Base plate of a delivery robot on two sprung drive wheels and four castors. People lift the 62 kg robot by it. Datum: floor midpoint between the wheels; x across, y rearward, in mm.
- Top face at z 44, underside above z 30.
- Castor mounts, M6 from above: (±49.3,±181.1), (±104.6,±115.2), (±189.3,±130.1). Castors sweep 125 mm circles at (±134,±196).
- Posts, M6 from below: (±176,±102), (±234,±120).
- Wheel guides, M6 from below: (±120,−56.8), (±120,31.2); 5 mm dowels (±120,−69.8), (±120,44.2); 10 mm screw heads (±150,−61.3), (±150,33.6).
- Keep free: tyres, |x| 175–225, |y| to 89; axle and clamp dropping out, |x| over 130, y −38 to 12.
- Bumper lands at y ±256. Its springs seat on M4 screws at (±67,±239), z 62.
- Bumper switches, M3: (−25.9,240.7), (−48.1,251), (28.1,240.7), (5.9,251), and the same turned half round.
- 1,000 a year.

One plate has to place castors, wheel guides and bumper to each other, so I cut them all in one laser-cut blank of mild steel S235. At 6 mm it takes M6 threads directly, six turns deep, and needs no nuts under a low floor.

The outline is 492 mm wide. Side notches clear the tyres' inner faces by 5 mm, and openings inboard of them let axle and clamp drop out. The castor wells are 130 mm. They break through the sloping edges and leave points on their outer side, which I round to 2 mm because hands lift here. That rounds them only as seen from above, and edges left sharp on both faces would still cut those hands. So the whole outline is broken by 0.4 mm, top and bottom, before the plate is painted. The model draws this along both sides, wells and notches included; nose and tabs get it too, undrawn.

A nose 108 mm wide runs out to y ±256 at each end. It carries the switches and is the edge that the bumper lands on. Beside it, four tabs 14 mm wide bend up with an 8 mm inside radius and hold the spring screws at z 62. At 16 mm they would leave the wells' broken edges no room to run out.

The dowel holes are 5.03 mm, so each wheel guide goes back to the same place after service. A laser holds only about 0.1 mm, so these four are drilled and reamed in a jig after cutting.

The model, in CadQuery:

```python
"""Bottom plate. Its underside lies on z = 0, which is 38 above the floor."""

import math
import cadquery as cq

SIDES = (-1, 1)
CLEAR = {3: 3.4, 4: 4.5, 5: 5.5, 6: 6.6, 8: 9}  # clearance holes, ISO 273 medium
BEND_R = {0.5: 1.5, 2: 2, 2.5: 2.5, 3: 4, 4: 4, 6: 8, 8: 10, 10: 12}
PLATE_Z, PLATE_T, PLATE = 38, 6, [(246, 140), (100, 224)]  # a quarter of its outline
PLATE_TOP = PLATE_Z + PLATE_T
PLATE_CORNER_R, PLATE_BREAK = 2, 0.4  # hands lift the robot by this plate: its points are rounded, and its edges broken on both faces
POSTS = [(s * 176, e * 102) for s in SIDES for e in SIDES]
TRACK, TYRE_D, TYRE_W = 400, 165, 50  # 6.5 inch hub motor
AXLE_Z = TYRE_D / 2
AXLE_OUT = 70
ROD_X = 150
ROD_SPAN = 90
ROD_STAGGER = 30
RAKE = math.atan(ROD_STAGGER / ROD_SPAN)  # the rods lean back 1 in 3: a third of the thrust presses the tyres down, and braking eases their lift on the frame
ROD_HEAD_HOLE = 14
YOKE_SCREWS = [(-30, e * 44) for e in SIDES]
YOKE_DOWELS = [(-30, e * 57) for e in SIDES]
DOWEL_HOLES = {"yoke": 4.98, "plate": 5.03}
CAP = (32, 50, 10)
CASTOR_AT, CASTOR_WELL = (134, 196), 130  # as far out as they can swivel inside the bumper; all four stay down to 2.5 m/s2
CASTORS = [(s * CASTOR_AT[0], e * CASTOR_AT[1]) for s in SIDES for e in SIDES]
MOUNT_TURN = 70
MOUNT_LEGS = (-60, 0, 60)
MOUNT_SCREW_R = 86
BUMPER_TRAVEL = 5
BUMPER_POSTS = [(s * 234, e * 120) for s in SIDES for e in SIDES]
LUG_Y = 261
NOSE_W = 108
SPRING_X, SPRING_Y, SPRING_Z, SPRING_TAB_W = 67, 239, 62, 14  # the wells' broken edges run out beside the tabs
SWITCH_XS, SWITCH_Y = (-37, 17), LUG_Y - 15.2
BUMP_SWITCH_HX = 22.2  # holes' distance along the body
BUMP_SWITCH_HY = 10.3  # holes' distance across the body


def all_round(quarter):
    """Corners of an outline that is symmetric both ways, from those of its right rear quarter."""
    rear = quarter + [(-x, y) for x, y in quarter[::-1]]
    return rear + [(x, -y) for x, y in rear[::-1]]


def rounded(x, y, width, length, radius):
    """A block as thick as the plate, with rounded corners."""
    return cq.Workplane("XY").center(x, y).rect(width, length).extrude(PLATE_T).edges("|Z").fillet(radius)


def polar(centre, radius, degrees):
    return centre[0] + radius * math.cos(math.radians(degrees)), centre[1] + radius * math.sin(math.radians(degrees))


def switch_screws():
    return [
        (end * (x + s * BUMP_SWITCH_HX / 2), end * (SWITCH_Y - s * BUMP_SWITCH_HY / 2))
        for end in SIDES for x in SWITCH_XS for s in SIDES
    ]


def mount_screws():
    points = []
    for x, y in CASTORS:
        turn = math.copysign(MOUNT_TURN if x < 0 else 180 - MOUNT_TURN, -y)
        points += [polar((x, y), MOUNT_SCREW_R, turn + leg) for leg in MOUNT_LEGS]
    return points


def rods_at(z):
    """Where the axes of the rods pass a level."""
    return [
        (s * ROD_X, e * ROD_SPAN / 2 / math.cos(RAKE) + (z - AXLE_Z) * math.tan(RAKE))
        for s in SIDES for e in SIDES
    ]


def on_yokes(points, z):
    """Points of the yokes that lie against a level; their x counts outward."""
    return [(s * (ROD_X + x), y + (z - AXLE_Z) * math.tan(RAKE)) for s in SIDES for x, y in points]


def at_point(edge):
    """Whether an upright edge is a sharp corner beside the castor, cap or tyre openings."""
    x, y = abs(edge.Center().x), abs(edge.Center().y)
    return x > CASTOR_AT[0] and (y > 150 or y < 50 or (x > 245 and y < 100))


bend_r = BEND_R[PLATE_T]
bend = SPRING_Y - PLATE_T - bend_r

plate = (
    cq.Workplane("XY")
    .polyline(all_round(PLATE)).close()
    .extrude(PLATE_T)
    .edges("|Z and (>X or <X)").fillet(10)
    .union(rounded(0, 0, NOSE_W, 2 * (LUG_Y - BUMPER_TRAVEL), 3))  # carries the bumper switches, and stops the lugs
    .union(
        cq.Workplane("XY")
        .pushPoints([(s * SPRING_X, 0) for s in SIDES])
        .rect(SPRING_TAB_W, 2 * bend)
        .extrude(PLATE_T)
    )
)
for s in SIDES:
    plate = plate.cut(rounded(s * (TRACK / 2 + 20), 0, TYRE_W + 50, TYRE_D + 13, 8))
for x, y in on_yokes([(TRACK / 2 - ROD_X, 0)], PLATE_TOP):
    plate = plate.cut(rounded(x, y, 2 * AXLE_OUT + 8, CAP[1] + 12, 6))  # cap and motor come out downward
plate = plate.cut(cq.Workplane("XY").pushPoints(CASTORS).circle(CASTOR_WELL / 2).extrude(PLATE_T))

plate = plate.edges("|Z").filter(at_point).fillet(PLATE_CORNER_R)
plate = (
    plate.faces("<Z or >Z").edges()
    .filter(lambda edge: abs(edge.Center().x) > CASTOR_AT[0])
    .chamfer(PLATE_BREAK)  # runs on round the wells; nose and tabs are broken too, but not drawn so
)

plate = (
    plate.faces(">Z").workplane(origin=(0, 0, 0))
    .pushPoints(POSTS + BUMPER_POSTS + on_yokes(YOKE_SCREWS, PLATE_TOP)).hole(CLEAR[6])
    .pushPoints(on_yokes(YOKE_DOWELS, PLATE_TOP)).hole(DOWEL_HOLES["plate"])
    .pushPoints(rods_at(PLATE_Z + PLATE_T / 2)).hole(ROD_HEAD_HOLE)
    .pushPoints(mount_screws()).hole(6)
    .pushPoints(switch_screws()).hole(3)
)

# spring tabs, bent up at the front and the rear
outer_r = bend_r + PLATE_T
half = math.sqrt(0.5)
flange = (
    cq.Workplane("YZ", origin=(SPRING_X, 0, 0))
    .moveTo(bend, 0)
    .threePointArc((bend + outer_r * half, outer_r * (1 - half)), (SPRING_Y, outer_r))
    .lineTo(SPRING_Y, outer_r + 22)
    .lineTo(SPRING_Y - PLATE_T, outer_r + 22)
    .lineTo(SPRING_Y - PLATE_T, outer_r)
    .threePointArc((bend + bend_r * half, outer_r - bend_r * half), (bend, PLATE_T))
    .close()
    .extrude(SPRING_TAB_W / 2, both=True)
    .edges("|Y and >Z").fillet(3)
)
plate = plate.union(flange.mirror("XZ", union=True).mirror("YZ", union=True))
plate = plate.cut(
    cq.Workplane("XZ")
    .pushPoints([(s * SPRING_X, SPRING_Z - PLATE_Z) for s in SIDES])
    .circle(4 / 2)
    .extrude(SPRING_Y + 1, both=True)
)

result = plate
```
